Upper back of a guide robot, from chest to neck, where staff find the controls. Heights from the floor; x from the middle, y rearward from the body's axis.
- Chest radius 100 at 558, 103 at 700.
- Frame threads, M4: x ±68, y 48, 620 high; x ±20, y 92, 730 high.
- Three controls with 16 mm barrels: an emergency stop, 30 mm head, at x 0, 640 high; power and wheel release, 18 mm rims, at x ±16, 590 high. Only the stop may be easy to hit.
- A tilt axis at y 58, 833 high. A knuckle 30 wide and 25 in radius turns there. With the head upright, its round ends 65° above the rearward horizontal, where the arm to the head begins; the head tilts from 15° down to 40° up. The head's back passes 54 from the axis; fingers need 25.
- A servo inside reaches x 64.
- The front cover's tongue, 1.3 thick and 3 deep, enters at the side seams from 562 to 702. The shoulder cover laps the upper front edge.
- 3,000 a year, wiped daily.

The shape has to run from a round chest, 206 mm wide, into a flat neck, 152 mm wide, that still covers the servo. Such a surface is cheap only from a mould, so this is a 2.8 mm shell in PC-ABS, 2.2 mm round the tilt axis, pulled rearward.

The controls share one idea: a sunk seat with a 2.5 mm floor and a 16.2 mm hole. The stop's seat is 34 mm wide, and its head stands about 20 mm out of the chest, where a palm finds it. The other two lie in 22 mm seats, with their caps at least 1 mm below the skin, so leaning against the robot does not press them.

Four screws hold the cover, in wells from behind. The upper pair sits close to the nape and steadies the tall neck.

Round the tilt axis the outside radius is 28 mm, which leaves 26 mm to the head. A 33 mm slot clears the knuckle by 1.5 mm each side. The side seams are rebated for the front cover's tongue.

CAD program (CadQuery, mm):

```python
"""Chest rear."""

import math
import cadquery as cq

SIDES = (-1, 1)
CLEAR = {2: 2.4, 3: 3.4, 4: 4.5, 5: 5.5, 6: 6.6, 8: 8.5}  # clearance holes


def both(points):
    """Each point with its mirror image across the middle plane."""
    return [(s * x, *rest) for x, *rest in points for s in SIDES]


def tan(degrees):
    return math.tan(math.radians(degrees))


def polar(r, degrees, centre=(0, 0)):
    return (centre[0] + r * math.cos(math.radians(degrees)), centre[1] + r * math.sin(math.radians(degrees)))


WALL = 2.8  # base and torso
THIN = 2.2  # wall round the tilt axis, and of the shoulder cover that laps the front edge
SEAM = 0.3
LAP = 3
LAP_PLAY = 0.1
DRAFT = 1
WELL_BORE, WELL_WALL, WELL_FLOOR = 9, 1.8, 2.5  # sunk seats of the cover screws
SLIT_TOP = 192
TORSO_SIDE = [(175.5, 186), (172.5, SLIT_TOP), (162, 207), (146, 223), (127, 243), (111, 268), (100.5, 300), (96.3, 340), (95.5, 390), (97.3, 460), (100.2, 550), (102.2, 650), (103, 700), (103, 740)]
BELT_Z = 558  # the white shells end here
BRACKET_Z = (312, 490, 620)
BRACKET_X = 68
BRACKET_Y = 48
BUTTONS, BUTTON_WELLS, BUTTON_HOLE = [(0, 98, 640), (-16, 95, 590), (16, 95, 590)], (34, 22, 22), 16.2  # stop, power and wheel release, at the back
CHEST_LAP = (BELT_Z + 4, 702)
NECK_ROWS = [(710, 103, 0, 103, 2), (730, 99.5, 8, 103, 2.3), (750, 92, 19, 103, 2.9), (770, 83.5, 26, 102, 3.9), (790, 78, 27, 99.5, 5.2), (810, 76, 24, 95, 6),
             (830, 76, 19, 89.5, 6), (850, 76, 14, 84, 6), (870, 76, 10, 78.5, 6)]
PIVOT_Y, PIVOT_Z = 58, 833
BARREL_R, NECK_LEAN, NECK_FACE = 28, 17, 60
RIM = [(-112, 698), (-85, 699), (-55, 702.5), (-25, 706.5), (0, 710), (24, 715), (43, 727), (52, 745)]  # the shoulder's sweep, y and z
LUG_X = 15
SLOT_ENDS = (30, 211)  # both lips of the neck's slot lie 1 mm off the round of the knuckle at every tilt, so nothing closes on a finger
SUPPORT_X = 16
SUPPORT_T = 8
SUPPORT_BACK = 92
NAPE_SCREW_Z = 730


def cone(at, d, length, draft=DRAFT):
    """A drafted pin of diameter d, running aft from its place."""
    return cq.Workplane(obj=cq.Solid.makeCone(d / 2, d / 2 + length * tan(draft), length, cq.Vector(*at), cq.Vector(0, 1, 0)))


def slab(x=(-400, 400), y=(-400, 400), z=(-400, 1400)):
    return cq.Workplane().box(x[1] - x[0], y[1] - y[0], z[1] - z[0], centered=False).translate((x[0], y[0], z[0]))


def add_well(body, at, length, within, bore=WELL_BORE, hole=CLEAR[4]):
    """Sunk screw seat: its place is on the face that bears on the frame."""
    x, y, z = at
    return (
        body.union(cone(at, bore + 2 * WELL_WALL, length).intersect(within))
        .cut(cone((x, y + WELL_FLOOR, z), bore, length))
        .cut(cone((x, y - 1, z), hole, WELL_FLOOR + 2))
    )


def beside(curve, steps, left):
    """Points along a flat curve, moved to its left."""
    points = []
    for u in steps:
        t = curve.tangentAt(u)
        points.append(curve.positionAt(u) + cq.Vector(-t.y, t.x, 0) * left)
    return points


TORSO_CURVE = cq.Edge.makeSpline([cq.Vector(r, z, 0) for r, z in TORSO_SIDE])


def torso_r(z):
    low, high = 0.0, 1.0
    for _ in range(40):
        middle = (low + high) / 2
        if TORSO_CURVE.positionAt(middle).y < z:
            low = middle
        else:
            high = middle
    return TORSO_CURVE.positionAt(low).x


def torso_body(inset=0):
    points = beside(TORSO_CURVE, [(k / 40) ** 1.5 for k in range(41)], inset)
    return (
        cq.Workplane("XZ")
        .spline(points)
        .lineTo(0, points[-1].y)
        .lineTo(0, points[0].y)
        .close()
        .revolve(360, (0, 0, 0), (0, 1, 0))
    )


def section(z, half, widest, back, fullness, reach, nose=2):
    """A closed outline at height z, fuller behind its widest line than in front; flat sides get draft."""
    points = []
    for k in range(48):
        c, s = polar(1, 7.5 * k - 90)
        n, depth = (fullness, back - widest) if s > 0 else (nose, reach)
        r = (abs(c) ** n + abs(s) ** n) ** (-1 / n)
        points.append(cq.Vector(half * r * c * (1 - (fullness - 2) * r * s / 250), widest + depth * r * s, z))
    return cq.Wire.assembleEdges([cq.Edge.makeSpline(points, periodic=True, parameters=list(range(49)))])


def chest_body(inset=0):
    """The round chest, running up into the flat neck."""
    rows = []
    for z in range(550, NECK_ROWS[0][0], 20):
        r = torso_r(z)
        rows.append((z, r, 0, r, 2))
    rows += NECK_ROWS
    wires = []
    for k, (z, half, widest, back, fullness) in enumerate(rows):
        below, above = rows[max(k - 1, 0)], rows[min(k + 1, len(rows) - 1)]
        sideways = inset * math.hypot(1, (above[1] - below[1]) / (above[0] - below[0]))
        wires.append(section(z, half - sideways, widest, back - inset, fullness, back - widest - inset))
    return cq.Workplane(obj=cq.Solid.makeLoft(wires))


def under_rim(inset=0):
    """All that lies under and behind the sweep of shoulder, neck and hinge barrel."""
    pivot, r = (PIVOT_Y, PIVOT_Z), BARREL_R - inset
    up = cq.Vector(*polar(1, 90 + NECK_LEAN), 0)
    foot = cq.Vector(*polar(BARREL_R, 180 + NECK_LEAN, pivot), 0) - up * NECK_FACE
    sweep = cq.Edge.makeSpline([*(cq.Vector(y, z, 0) for y, z in RIM), foot], tangents=[cq.Vector(1, 0, 0), up])
    points = beside(sweep, [k / 24 for k in range(25)], -inset)
    nape = polar(80, -52, polar(r, 38, pivot))
    return (
        cq.Workplane("YZ", origin=(-150 - inset, 0, 0))
        .spline(points, tangents=[cq.Vector(1, 0, 0), up])
        .lineTo(*polar(r, 180 + NECK_LEAN, pivot))
        .threePointArc(polar(r, 120, pivot), polar(r, 38, pivot))
        .lineTo(*nape)
        .lineTo(nape[0], 200 - inset)
        .lineTo(-200, 200 - inset)
        .lineTo(-200, points[0].y)
        .close()
        .extrude(2 * (150 + inset))
    )


def seam_lap(heights, play=0):
    """The inner half of the wall behind the side seams: a tongue on the front cover, a rebate in the rear one."""
    return torso_body(WALL / 2 + LAP_PLAY - play).intersect(slab(y=(-SEAM, LAP + 3 * play), z=(heights[0] - 3 * play, heights[1] + 3 * play)))


CHEST_WELLS = both([(BRACKET_X, BRACKET_Y, BRACKET_Z[2]), (SUPPORT_X + SUPPORT_T / 2, SUPPORT_BACK, NAPE_SCREW_Z)])
BUTTON_SEATS = [((x, y - WELL_FLOOR, z), bore) for (x, y, z), bore in zip(BUTTONS, BUTTON_WELLS)]


def lug_slot():
    """The gap in the hinge barrel that the head's knuckle fills."""
    pivot = (PIVOT_Y, PIVOT_Z)
    return (
        cq.Workplane("YZ", origin=(-LUG_X - 1.5, 0, 0))
        .polyline([pivot, *[polar(200, a, pivot) for a in (SLOT_ENDS[0], sum(SLOT_ENDS) / 2, SLOT_ENDS[1])]])
        .close()
        .extrude(2 * (LUG_X + 1.5))
    )


ahead = slab(z=(600, 1000)).cut(slab(y=(PIVOT_Y + SEAM, 400), z=(PIVOT_Z - 20, 1000)))
shell = (
    chest_body()
    .intersect(slab(y=(SEAM / 2, 300), z=(BELT_Z + SEAM, 1000)))
    .intersect(under_rim())
    .cut(ahead.cut(under_rim(THIN + 0.1)))  # the neck cover lies on this edge
    .cut(chest_body(WALL).intersect(under_rim(THIN)))
    .cut(lug_slot())
    .cut(seam_lap(CHEST_LAP, LAP_PLAY))
)
within = chest_body(WALL / 2)
for at in CHEST_WELLS:
    shell = add_well(shell, at, 45, within)
for seat, bore in BUTTON_SEATS:
    shell = add_well(shell, seat, 12, within, bore, BUTTON_HOLE)

result = shell
```
